This is the back half of a pet robot's barrel-shaped body, seen and touched by the owner. Datum: middle of the wheel axis, x along it, y back, z up.

It meets the front shell at y 0 and continues its skin: 121 wide at the shoulders, 55 above the axis in the middle, 29 below. The front shell's tongue reaches 1.5 back, 1.0 to 1.9 under the skin. Fixing points: front shell (±28, z 44) at y 0; chassis (±39.3, z -16) at y 42.

Round it: wheels 90 across from x ±50.5 outward, each with a lip 18 across round the bearing nose that reaches in to x ±49; bearing noses 14 across on the axis; a neck 15 x 12 through the top, centre y 2; the belly pan, to y 33 and x ±44.3, with a tail 59 wide rising to z -6. A 28 mm speaker has its rim at y 21, z 32.5, and sounds backward. A USB-C plug, body up to 12.35 x 6.5, enters at z 12.2.

Nothing beyond y 60. Pets lean on it, and the repair bench takes it off. 5,000 a year.

A visible, curved shell at 5,000 a year is a moulding, and ABS gives a good satin face. It draws straight back, with walls of 2 mm.

The flat belly, of which the pan leaves only a narrow strip each side, rises 0.3 in 29 toward the back. That is 0.6 degrees of draft, so it needs no slide. Where the pan's tail passes, core and cavity shut on each other at the skin.

Walls close the body behind the wheels. At the seam they are 1.3 thick and 2.3 from the wheels' faces, 0.8 from the wheels' lips, and draft thickens them toward the back. Above them the skin runs on outward over the tyres, which keeps paws out of the gap. At the seam a 0.95 lip covers the front shell's tongue, so the halves stay flush.

Four screws hold the shell. They sit in wells 4.4 wide with 2 mm floors, so a screwdriver reaches them from behind and the shell comes off with nothing but the speaker, whose lead is then unplugged.

The speaker is glued to a ring that grows from the back wall, centred by four ribs, behind five slots 1.6 wide. The charging opening is 13 x 7.2 and takes the plug's body, not only its metal tip.

The model, in CadQuery:

```python
"""Rear shell."""

import math
import cadquery as cq

SLOPE = math.tan(math.radians(0.7))  # draft of ribs, bosses and bores
WALL = 2  # shells
SEAM = 0.05  # each shell stands back from a seam by this
INLAY = 0.95
LAP = 1.5  # length of the tongue on a seam
RIB = 1.2
ROOT = RIB / 2  # radius at the root of a rib or a thin wall
CLEAR = 2.3
WELL, WELL_BORE, WELL_FLOOR = 7.2, 4.4, 2  # a screw's well in a shell
PCB = 1.6
BARREL = [(0, 50.5, 53.5, 56.9), (15, 50.4, 53.4, 56.7), (30, 50, 52.8, 55.9), (42, 49.5, 51.6, 54.3), (52, 49, 50.2, 52), (63, 48.6, 48.6, 48.7)]  # x, front, back, top
BELLY, BELLY_VEE = 29.2, 0.3  # the flat underside lies so far below the axle, and its middle a little lower
KEEL = 31  # where the lower curves would meet without the flat
FULLNESS = {-1: (2.05, 2.45), 1: (2.05, 3)}  # front and back, above and below the axle
SADDLE, SADDLE_X, SADDLE_Y = 1.9, 20, 22  # the dish under the head: depth and spread
FLANK = [(45.2, -33), (48.2, -24), (49.9, -17), (51.7, -9), (53.6, 0), (55.4, 9), (57.2, 18), (58.6, 27), (59.7, 37), (60.5, 48), (60.8, 60)]  # half width, height
RIM_ROUND = 1.2
SIDE_IN, SIDE_OUT = 46.9, 48.2  # the wall behind each wheel
INSERT_X = 39.3
INSERT_W = 10
PAN_X, PAN_Y = INSERT_X + INSERT_W / 2, 22.5
PAN_BACK, TAIL_X, TAIL_TOP = 33, 28, -6  # where the belly pan ends at the back, and the tail that runs up from there
TOP_SCREW = (28, 44)
LUG_SCREW = (INSERT_X, -16)
ARM_END = 42
HOUSING_R = 7
SPEAKER_D, SPEAKER_Y, SPEAKER_Z, GRILLE = 28, 21, 32.5, [(-8, 14), (-4, 20), (0, 22), (4, 20), (8, 14)]  # slots: height, length
USB_H = 3.26
USB_PORT = (13, 7.2)
NECK_W, NECK_T, NECK_Y, NECK_ROUND = 15, 12, 2, 2
MAIN_Z = 9


def pin(d, tip, root, slope=SLOPE):
    """A boss or a core pin, d across at its tip and drafted toward its root."""
    way = cq.Vector(root) - cq.Vector(tip)
    return cq.Solid.makeCone(d / 2, d / 2 + slope * way.Length, way.Length, cq.Vector(tip), way)


def rod(d, start, end):
    way = cq.Vector(end) - cq.Vector(start)
    return cq.Solid.makeCylinder(d / 2, way.Length, cq.Vector(start), way)


def slab(x, y, z, tip=None, slope=SLOPE):
    """A box between pairs of coordinates; with tip ("+z", "-y", ...) it has that size at that end and is drafted toward the other."""
    spans = [sorted(x), sorted(y), sorted(z)]
    if not tip:
        return cq.Solid.makeBox(*(b - a for a, b in spans), cq.Vector(*(a for a, b in spans)))
    k = "xyz".index(tip[1])
    ends, (u, v) = spans[k][::-1 if tip[0] == "+" else 1], [s for i, s in enumerate(spans) if i != k]
    rims = []
    for level, more in zip(ends, (0, slope * abs(ends[1] - ends[0]))):
        corners = [[u[0] - more, v[0] - more], [u[1] + more, v[0] - more], [u[1] + more, v[1] + more], [u[0] - more, v[1] + more]]
        rims.append(cq.Wire.makePolygon([cq.Vector(*c[:k], level, *c[k:]) for c in corners], close=True))
    return cq.Solid.makeLoft(rims, True)


def around(middle, width):
    return middle - width / 2, middle + width / 2


def between(rows, x, column):
    """The smooth curve through a column of rows, at x."""
    near = sorted(rows + [(-r[0], *r[1:]) for r in rows[1:]], key=lambda r: abs(r[0] - x))[:4]
    return sum(r[column] * math.prod((x - o[0]) / (r[0] - o[0]) for o in near if o is not r) for r in near)


def barrel_section(x, inset):
    """The body's outline across the axle, inset from the skin."""
    top, belly, keel, edges = between(BARREL, abs(x), 3) - inset, BELLY - inset, KEEL - inset, []
    for side in (-1, 1):
        deep, (above, below) = between(BARREL, abs(x), 1 if side < 0 else 2) - inset, FULLNESS[side]
        points, crease = [], math.asin((belly / keel) ** (below / 2))
        for t in [math.pi / 14 * k for k in range(8)]:
            y = deep * math.sin(t) ** (2 / above)
            dish = SADDLE * math.exp(-(x / SADDLE_X) ** 2 - (y / SADDLE_Y) ** 2)
            points.append(cq.Vector(x, side * y, top * abs(math.cos(t)) ** (2 / above) - dish - 2 * SLOPE * y * math.cos(t)))
        points += [cq.Vector(x, side * deep * math.cos(t) ** (2 / below), -keel * math.sin(t) ** (2 / below)) for t in [crease * k for k in (0.13, 0.33, 0.56, 0.79, 1)]]
        edges += [
            cq.Edge.makeSpline(points, parameters=[float(k) for k in range(13)]),
            cq.Edge.makeLine(points[-1], cq.Vector(x, 0, -belly - BELLY_VEE)),
        ]
    return cq.Wire.assembleEdges(edges)


def barrel(inset=0):
    return cq.Solid.makeLoft([barrel_section((BARREL[-1][0] + inset) * k / 6, inset) for k in range(-6, 7)])


def across(profile, spread, curved):
    """A profile (half width, height) drawn along y through the body; it widens by spread for each millimetre from the seam."""
    rims = []
    for y in (-60, 0, 60):
        right = [cq.Vector(x + spread * abs(y), y, z) for x, z in profile]
        left = [cq.Vector(-p.x, y, p.z) for p in right]
        if curved:
            rims.append(cq.Wire.assembleEdges([
                cq.Edge.makeSpline(right),
                cq.Edge.makeLine(right[-1], left[-1]),
                cq.Edge.makeSpline(left),
                cq.Edge.makeLine(right[0], left[0]),
            ]))
        else:
            rims.append(cq.Wire.makePolygon(right + left[::-1], close=True))
    return cq.Solid.makeLoft(rims, True)


def shell_half(side):
    """The front (-1) or rear (1) of the barrel: its wall, the walls behind the wheels, and the lips that overhang the tyres."""
    half = slab((-70, 70), (side * SEAM, side * 70), (-50, 70))
    hollow = barrel(WALL)
    return (
        cq.Workplane(obj=barrel())
        .intersect(half)
        .intersect(across(FLANK, SLOPE, True))
        .edges()
        .filter(lambda e: min(abs(v.X) for v in e.Vertices()) > SIDE_IN - 2 and abs(e.Center().y) > 1)
        .fillet(RIM_ROUND)
        .cut(hollow.intersect(across([(SIDE_IN - 3, -30), (SIDE_IN, -21), (SIDE_IN, 60)], -0.8 * SLOPE, False)))
        .cut(hollow.cut(across([(SIDE_OUT, -40), (SIDE_OUT, 60)], 0.8 * SLOPE, False)))
        .edges()
        .filter(lambda e: e.BoundingBox().ylen > PAN_Y and e.BoundingBox().xlen < WALL and e.Center().z > 0)
        .fillet(ROOT)  # both sides of the walls behind the wheels
    )


def seam_strip(outer, inner, reach, y0, y1):
    """A band along the seam on top of the body, between two depths under the skin."""
    crown = [(x, between(BARREL, abs(x), 3) - SADDLE * math.exp(-(x / SADDLE_X) ** 2)) for x in [reach * k / 6 for k in range(-6, 7)]]
    high, low = ([(x, z - depth) for x, z in crown] for depth in (outer, inner))
    return (
        cq.Workplane("XZ", origin=(0, y0, 0))
        .spline(high)
        .lineTo(*low[-1])
        .spline(low[-2::-1], includeCurrent=True)
        .close()
        .extrude(y0 - y1)
    )


def pan_opening(side):
    return slab((-PAN_X - 0.1, PAN_X + 0.1), (-side * 5, PAN_BACK + SEAM if side > 0 else -PAN_Y - SEAM), (-80, -24), "+y" if side > 0 else "-y")


def tail_outline(gap):
    """The pan's tail: wider at the top for the pan's draft, and toward the front for the rear shell's."""
    rims = []
    for y in (PAN_BACK - 1, 90):
        x, top = TAIL_X + gap - SLOPE * (y - PAN_BACK), TAIL_TOP + gap - SLOPE * (y - 50)
        points = [(-x - 1.5, y, top), (x + 1.5, y, top), (x + 1.5 - 0.06 * (top + 80), y, -80), (-x - 1.5 + 0.06 * (top + 80), y, -80)]
        rims.append(cq.Wire.makePolygon([cq.Vector(*p) for p in points], close=True))
    return cq.Solid.makeLoft(rims, True)


def neck_opening():
    x, (front, back) = NECK_W / 2 + 0.1, around(NECK_Y, NECK_T + 0.3)
    points = [(-x, front, 48), (x, front, 48), (x + 0.15, 0, 48), (x, back, 48), (-x, back, 48), (-x - 0.15, 0, 48)]
    face = cq.Face.makeFromWires(cq.Wire.makePolygon([cq.Vector(*p) for p in points], close=True))
    face = face.fillet2D(NECK_ROUND, [v for v in face.Vertices() if abs(v.Y) > 1])
    return cq.Solid.extrudeLinear(face, cq.Vector(0, 0, 50))


def well_core(x, z, y):
    """The hollow of a screw's well, whose floor stands at y; it opens away from y = 0."""
    way = math.copysign(1, y)
    return pin(WELL_BORE, (x, y + way * WELL_FLOOR, z), (x, way * 70, z))


def both(x, z, y):
    return [(-x, z, y), (x, z, y)]


REAR_SCREWS = both(*TOP_SCREW, SEAM) + both(*LUG_SCREW, ARM_END)

shell = shell_half(1).cut(seam_strip(INLAY, WALL + 1, SIDE_IN - 1.8, -1, LAP + 0.2))  # takes the tongue

within = barrel(1.5)
seat = pin(SPEAKER_D + 0.2, (0, SPEAKER_Y, SPEAKER_Z), (0, 55, SPEAKER_Z)).cut(
    pin(SPEAKER_D - 3.6, (0, 56, SPEAKER_Z), (0, SPEAKER_Y - 1, SPEAKER_Z))
)
reach = SPEAKER_D / 2 + 2
shell = (
    shell.union(seat.intersect(within))
    .edges(cq.selectors.BoxSelector(
        (-reach, SPEAKER_Y + 1, SPEAKER_Z - reach), (reach, 60, SPEAKER_Z + reach), boundingbox=True
    ))
    .fillet(ROOT)  # the speaker's seat runs into the wall
)

inside = [pin(WELL, (x, y, z), (x, 55, z)) for x, z, y in REAR_SCREWS]
inside += [slab(around(x, RIB), (y, 40), (z, 58), "-y") for x, z, y in both(*TOP_SCREW, LAP + 1.5)]
for angle in (0, 180, -50, -130):  # ribs that centre the speaker
    rib = slab((SPEAKER_D / 2 - 0.8, SPEAKER_D / 2 + 1.5), (SPEAKER_Y - 2, 55), around(0, RIB), "-y").cut(
        rod(SPEAKER_D + 0.3, (0, 0, 0), (0, SPEAKER_Y + 0.2, 0))
    )
    inside.append(rib.moved(cq.Location((0, 0, SPEAKER_Z), (0, 1, 0), -angle)))
shell = shell.union(inside[0].fuse(*inside[1:]).intersect(within))

shell = (
    shell.cut(pan_opening(1))
    .cut(tail_outline(0.1))
    .cut(neck_opening())
    .cut(rod(2 * HOUSING_R + 0.4, (-55, 0, 0), (55, 0, 0)))
)
for x, z, y in REAR_SCREWS:
    shell = shell.cut(well_core(x, z, y)).cut(rod(CLEAR, (x, y, z), (x, y + 3, z)))

back = cq.Workplane("XZ", origin=(0, 60, 0))
for z, length in GRILLE:
    shell = shell.cut(back.pushPoints([(0, SPEAKER_Z + z)]).slot2D(length, 1.6).extrude(35))
port = (
    cq.Workplane("XZ", origin=(0, 60, 0))
    .pushPoints([(0, MAIN_Z + PCB + USB_H / 2)])
    .rect(*USB_PORT)
    .extrude(35)
    .edges("|Y")
    .fillet(2.5)
)
shell = shell.cut(port)

result = shell
```
